Design the floor under a drone's three batteries. It catches rain and roofs the electronics below. Origin: well centre, x forward, y left.
- Batteries: 3 kg each, at x = −137, 0, 137, on rubber feet ±55, ±66 from each middle; 7.2 g on landing.
- Walls: 1 mm, centred at y = ±104 (16 mm tabs at x = ±44, ±93, ±181) and x = ±204.5 (tabs at y = ±48).
- Bulkheads: 207 mm wide, through the floor at x = 68.5 (2.5 mm) and −68 (1.5 mm).
- Trusses: support it along y = ±103.
- Contacts: 40 × 14 mm at y = 80 under each battery, M3 at ±29.
- Drainpipes: (−170, 95), (−33, 95), (170, 95), 8.5 mm bore.
- M3 fixings: power board (±49, 40), (±49, −83); radio (150 ± 26, ±39); flight controller (258 ± 22.5, ±22.5).
- Tabs: 1 mm gussets (226 and 274, ±31); 1.2 mm hangers (98, ±40).

200 a year.

On landing a battery presses with 3 × 9.81 × 7.2 = 212 N, or 53 N a foot. Trusses and bulkheads stand close by, so 0.8 mm of 7075-T6 is enough, and as the largest plate in the well it should be thin. It is laser-cut and stays flat.

The main field is 420 × 217 mm and runs a few millimetres past the walls. Epoxy round the walls, the bulkheads and the hangers' tabs turns it into a tray. An 8 mm hole over each pipe drains it, one under each battery, because the bulkheads divide the tray into three. Three contact openings and fourteen screw holes also pierce the tray, above the electronics. Each opening needs a foam ring bonded round it, which the battery presses down, each screw needs sealant under its head, and each drain needs a foam washer squeezed between floor and pipe; without them rain drips through.

Those bulkhead slots leave only about 5 mm of sheet at each edge. The floor therefore depends on its bonds and on the trusses and cannot serve as a tie along the aircraft.

A tongue runs forward to x = 292, tapering from 96 to 72 mm, and carries the flight controller. Alone it would be limp; the two gussets stand in its slots.

The part in CadQuery (millimetres):

```python
"""Well floor. Lies on the trusses, and roofs power board and radio; bonded to the well's walls, bulkheads and hangers, and sealed at contacts, screws and drains, it is a tray with a drain under each pack. Its tongue is the avionics tray."""

import cadquery as cq

SIDES = (1, -1)
CLEAR = {2.5: 2.9, 3: 3.4, 3.5: 3.9, 4: 4.5, 5: 5.5}  # clearance holes
BATTERY_PITCH = 137
BATTERY_X = (-BATTERY_PITCH, 0, BATTERY_PITCH)
CONTACT_Y = 80
CONTACT = (40, 14)
CONTACT_SCREW = 29
FRAME_T, TIE_T, PLATE_T, FLOOR_T = 1.5, 2.5, 1, 0.8  # what carries the arms; the front bulkhead, which ties the side arms; the well's walls; its floor
TAB = 16
TAB_PLAY = 0.15
WELL_X = 204
WELL_Y = 103.5
FLOOR_END = WELL_X + 6
WELL_DRAINS = [(x, 95) for x in (-170, -33, 170)]
DRAIN_SEAL = (14, 8, 3)
LONG_TABS, END_TABS = [x + k * 44 for x in BATTERY_X for k in (-1, 1)], (-48, 48)
BULKHEAD_X = BATTERY_PITCH / 2
BULKHEAD_FACE = BULKHEAD_X - TIE_T / 2  # the inner face of both
GUSSET_Y = 31
GUSSET_TABS = (226, 274)
TRAY = (48, 292, 36)  # half width at the root, end, half width there
POWER_Y = -15
POWER_HOLES = [(x * 49, y) for x in SIDES for y in (55, -68)]
POWER_SCREWS = [(x, POWER_Y + y) for x, y in POWER_HOLES]
PILOT_X = 258
PILOT_SQUARE = 45
RADIO_X = 150
RADIO_SCREWS = [(x * 26, y * 39) for x in SIDES for y in SIDES]
HANGER_T = 1.2
HANGER_Y = 40
HANGER_TAB_X = 98


def slots(places, size_x, size_y):
    """Slots for the tabs of a plate that stands across."""
    return (
        cq.Workplane("XY")
        .pushPoints(places)
        .rect(size_x + 2 * TAB_PLAY, size_y + 2 * TAB_PLAY)
        .extrude(FLOOR_T)
    )


def rounded(places, size_x, size_y, radius):
    """Plates or windows with round corners, as thick as the floor."""
    return (
        cq.Workplane("XY")
        .pushPoints(places)
        .rect(size_x, size_y)
        .extrude(FLOOR_T)
        .edges("|Z")
        .fillet(radius)
    )


def holes(places, diameter):
    return cq.Workplane("XY").pushPoints(places).circle(diameter / 2).extrude(FLOOR_T)


def floor_screws():
    """Contact blocks, power board, radio and the flight controller's standoffs."""
    contacts = [(x + side * CONTACT_SCREW, CONTACT_Y) for x in BATTERY_X for side in SIDES]
    standoffs = [(PILOT_X + x * PILOT_SQUARE / 2, y * PILOT_SQUARE / 2) for x in SIDES for y in SIDES]
    return contacts + POWER_SCREWS + [(RADIO_X + x, y) for x, y in RADIO_SCREWS] + standoffs


root, end, tip = TRAY
tongue = (
    cq.Workplane("XY")
    .polyline([(WELL_X, -root), (end, -tip), (end, tip), (WELL_X, root)])
    .close()
    .extrude(FLOOR_T)
)
floor = rounded([(0, 0)], 2 * FLOOR_END, 2 * WELL_Y + 10, 7).union(tongue)

# tabs of the walls, gussets and hangers
floor = (
    floor
    .cut(slots([(x, side * (WELL_Y + PLATE_T / 2)) for x in LONG_TABS for side in SIDES], TAB, PLATE_T))
    .cut(slots([(side * (WELL_X + PLATE_T / 2), y) for y in END_TABS for side in SIDES], PLATE_T, TAB))
    .cut(slots([(x, side * GUSSET_Y) for x in GUSSET_TABS for side in SIDES], TAB, PLATE_T))
    .cut(slots([(HANGER_TAB_X, side * HANGER_Y) for side in SIDES], TAB, HANGER_T))
)

# the front bulkhead and the thinner rear one
for side, thick in zip(SIDES, (TIE_T, FRAME_T)):
    floor = floor.cut(slots([(side * (BULKHEAD_FACE + thick / 2), 0)], thick, 2 * WELL_Y))

# contacts, screws, drains and the window under the flight controller
result = (
    floor
    .cut(rounded([(x, CONTACT_Y) for x in BATTERY_X], CONTACT[0] + 0.5, CONTACT[1] + 0.5, 1))
    .cut(holes(floor_screws(), CLEAR[3]))
    .cut(holes(WELL_DRAINS, DRAIN_SEAL[1]))
    .cut(rounded([(PILOT_X, 0)], 34, 34, 12))
)
```
